Output shaft of a waterproof servo, with its driven gear. Heights run from the shaft's lower end.
- Ball bearings, bore 6, at 0 to 3.5 and 14.7 to 18.2. The shaft must slide in from above by hand.
- Driving pinion: 11 teeth, module 0.5, 25 degrees, shift +0.6, tip 6.9, full teeth from 6.6 to 11.7, centres 11. Ratio 3 : 1.
- Wheels up to 15.2 across turn on the pinion's axis, below the teeth and from 11.7 up. Housing walls stand 8.7 from the axis; up to 6.4 a rim inside them stands 7.9 from it.
- O-ring 6 x 1 between 18.2 and 19.6; fresh water above it.
- Arm: standard 25-tooth servo spline, 90-degree grooves, 5.35 at the root. Its hub starts at 20.8 and seats on the shaft's end at 24.6, with an M3 screw.
- A magnet holder's 2.96 stem, 2.5 long, is fixed in the lower end.
- Stall, for seconds: 5.39 N m, with 284 N sideways at 25.4.
- 2,000 a year.

At stall the teeth carry 5,390 / 8.25 = 653 N. A separate gear would need a joint for the full torque on a 6 mm shaft, so gear, journals and spline are one piece of 16MnCr5. It is turned, broached, hobbed, case-hardened and ground.

The 33 teeth are 4.8 mm wide. Their 16.9 mm tip circle leaves about 0.25 mm to the walls and runs 0.2 mm above the rim, and a shift of -0.6 balances the pinion's.

The journals are 5.993 mm, so they slide into the bearings. A 6.5 mm shoulder between them sets the height.

Above the upper journal the seal land is ground to 5.95 mm, which leaves room for 0.02 mm of nickel against the water. A neck 5.3 mm across gives the spline broach its run-out. With the M3 hole inside, it sees 5,390 × 2.65 / 69.5 = 206 MPa in torsion at stall.

The hole for the magnet holder is 3 mm across and 3.2 mm deep, longer than the stem, so surplus adhesive has somewhere to go.

CAD program (CadQuery, mm):

```python
"""Output gear. Gear, journals, seal land and spline in one; origin at the lower end.

Names that end in _Z are heights above the underside of the case, which lies 20.1 below the origin.
"""

import math
import cadquery as cq

LEAD_IN = 0.2  # chamfer on seats and spigots
BACKLASH = 0.012  # off each tooth; with the play of the bushes the output has 0.5 degrees
GEAR_MODULE, GEAR_TEETH, GEAR_ANGLE, GEAR_SHIFT, GEAR_TIP_D = 0.5, 33, 25, -0.6, 16.9
GEAR_GAP, END_PLAY = 0.2, 0.1  # beside and above each wheel; along each shaft
BUSH_FLANGE_T = 0.2
WHEEL_1_T, WHEEL_2_T, WHEEL_3_T, OUTPUT_GEAR_T = 0.9, 1.4, 2.7, 4.8
CEILING_Z = 34.8
TRAIN_TOP_Z = CEILING_Z - BUSH_FLANGE_T - END_PLAY
WHEEL_3_Z = TRAIN_TOP_Z - WHEEL_3_T
OUTPUT_GEAR_Z = WHEEL_3_Z - GEAR_GAP - END_PLAY - OUTPUT_GEAR_T
WHEEL_2_Z = OUTPUT_GEAR_Z - GEAR_GAP - END_PLAY - WHEEL_2_T
WHEEL_1_Z = WHEEL_2_Z - GEAR_GAP - END_PLAY - WHEEL_1_T
DECK_Z = WHEEL_1_Z - BUSH_FLANGE_T
SHAFT_D, SHOULDER_D, SHOULDER_R = 6, 6.5, 0.3
BEARING_W = 3.5
JOURNAL_D = SHAFT_D - 0.007  # g5: the shaft slides into both inner rings, so nothing is pressed through the balls
LOWER_BEARING_Z = DECK_Z - BEARING_W
SEAL_LAND_D = 5.95  # 5.99 when it is plated
SPLINE_TEETH, SPLINE_D, SPLINE_ROOT_D, SPLINE_L = 25, 5.9, 5.35, 3.9  # H25T servo spline, 90 degree V grooves
SPLINE_ROOT_W = 0.08
NECK_D, NECK_L = 5.3, 0.5  # run-out under the spline
SHAFT_HOLE_L = 7
HOLDER_STEM_D = 3
HOLDER_HOLE_L = 3.2
HUB_Z = 40.9
SOCKET_L = 3.8
HORN_SCREW_D = 3
SHAFT_TOP_Z = HUB_Z + SOCKET_L


def level(z):
    return cq.Workplane("XY", origin=(0, 0, z))


def polar(radius, angle):
    return radius * math.cos(angle), radius * math.sin(angle)


def teeth_outline(plane):
    """Involute teeth, the first one on +x, with radial flanks below the base circle."""
    alpha = math.radians(GEAR_ANGLE)
    tip_r = GEAR_TIP_D / 2
    root_r = GEAR_MODULE * (GEAR_TEETH - 2.5 + 2 * GEAR_SHIFT) / 2
    base_r = GEAR_MODULE * GEAR_TEETH / 2 * math.cos(alpha)
    pitch = 2 * math.pi / GEAR_TEETH
    at_base = (math.pi / 2 + 2 * GEAR_SHIFT * math.tan(alpha) - BACKLASH / GEAR_MODULE) / GEAR_TEETH + math.tan(alpha) - alpha

    def half_angle(r):
        return at_base - math.tan(math.acos(base_r / r)) + math.acos(base_r / r)

    middle_r = 0.6 * base_r + 0.4 * tip_r
    at_middle, at_tip = half_angle(middle_r), half_angle(tip_r)
    outline = plane.moveTo(*polar(root_r, -at_base))
    for middle in (k * pitch for k in range(GEAR_TEETH)):
        outline = (
            outline.lineTo(*polar(base_r, middle - at_base))
            .threePointArc(polar(middle_r, middle - at_middle), polar(tip_r, middle - at_tip))
            .threePointArc(polar(tip_r, middle), polar(tip_r, middle + at_tip))
            .threePointArc(polar(middle_r, middle + at_middle), polar(base_r, middle + at_base))
            .lineTo(*polar(root_r, middle + at_base))
            .threePointArc(polar(root_r, middle + pitch / 2), polar(root_r, middle + pitch - at_base))
        )
    return outline.close()


def spline_outline(plane):
    """V grooves between the tip and root circles, the first one on +x."""
    tip_r, root_r = SPLINE_D / 2, SPLINE_ROOT_D / 2
    vee_r = (SPLINE_ROOT_D - SPLINE_ROOT_W) / 2  # where the flanks of a groove would meet
    pitch = 2 * math.pi / SPLINE_TEETH
    at_tip, at_root = (math.pi / 4 - math.asin(vee_r * math.sin(math.pi / 4) / r) for r in (tip_r, root_r))
    outline = plane.moveTo(*polar(tip_r, -at_tip))
    for middle in (k * pitch for k in range(SPLINE_TEETH)):
        outline = (
            outline.lineTo(*polar(root_r, middle - at_root))
            .threePointArc(polar(root_r, middle), polar(root_r, middle + at_root))
            .lineTo(*polar(tip_r, middle + at_tip))
            .threePointArc(polar(tip_r, middle + pitch / 2), polar(tip_r, middle + pitch - at_tip))
        )
    return outline.close()


length, gear, ceiling = (z - LOWER_BEARING_Z for z in (SHAFT_TOP_Z, OUTPUT_GEAR_Z, CEILING_Z))

# Seal land, journals and shoulder
shaft = (
    level(0)
    .circle(SEAL_LAND_D / 2)
    .extrude(length - SPLINE_L - NECK_L)
    .faces(">Z")
    .edges()
    .chamfer(LEAD_IN)
    .union(level(0).circle(JOURNAL_D / 2).extrude(ceiling + BEARING_W))
    .faces("<Z")
    .edges()
    .chamfer(LEAD_IN)
    .union(level(BEARING_W).circle(SHOULDER_D / 2).extrude(ceiling - END_PLAY - BEARING_W))
)

# Gear, with a fillet to the shoulder on both sides
shaft = (
    shaft.union(teeth_outline(level(gear)).extrude(OUTPUT_GEAR_T))
    .edges(
        cq.selectors.BoxSelector(
            (-SHOULDER_D, -SHOULDER_D, gear - 0.1),
            (SHOULDER_D, SHOULDER_D, gear + OUTPUT_GEAR_T + 0.1),
            boundingbox=True,
        )
    )
    .edges("%CIRCLE")
    .filter(lambda e: abs(e.radius() - SHOULDER_D / 2) < 0.001)
    .fillet(SHOULDER_R)
)

# Neck and spline
spline_lead_in = (
    cq.Workplane("XZ", origin=(0, 0, length))
    .polyline(
        [
            (SPLINE_D / 2 + LEAD_IN, LEAD_IN),
            (SPLINE_D / 2 - 2 * LEAD_IN, LEAD_IN),
            (SPLINE_D / 2 + LEAD_IN, -2 * LEAD_IN),
        ]
    )
    .close()
    .revolve(360, (0, 0, 0), (0, 1, 0))
)
shaft = (
    shaft.union(level(0).circle(NECK_D / 2).extrude(length))
    .union(spline_outline(level(length - SPLINE_L)).extrude(SPLINE_L))
    .cut(spline_lead_in)
)

# Holes for the horn screw and the stem of the holder
result = (
    shaft.faces(">Z")
    .workplane(origin=(0, 0, length))
    .hole(HORN_SCREW_D, SHAFT_HOLE_L)
    .faces("<Z")
    .workplane(origin=(0, 0, 0))
    .cskHole(HOLDER_STEM_D, HOLDER_STEM_D + 2 * LEAD_IN, 90, HOLDER_HOLE_L)
)
```
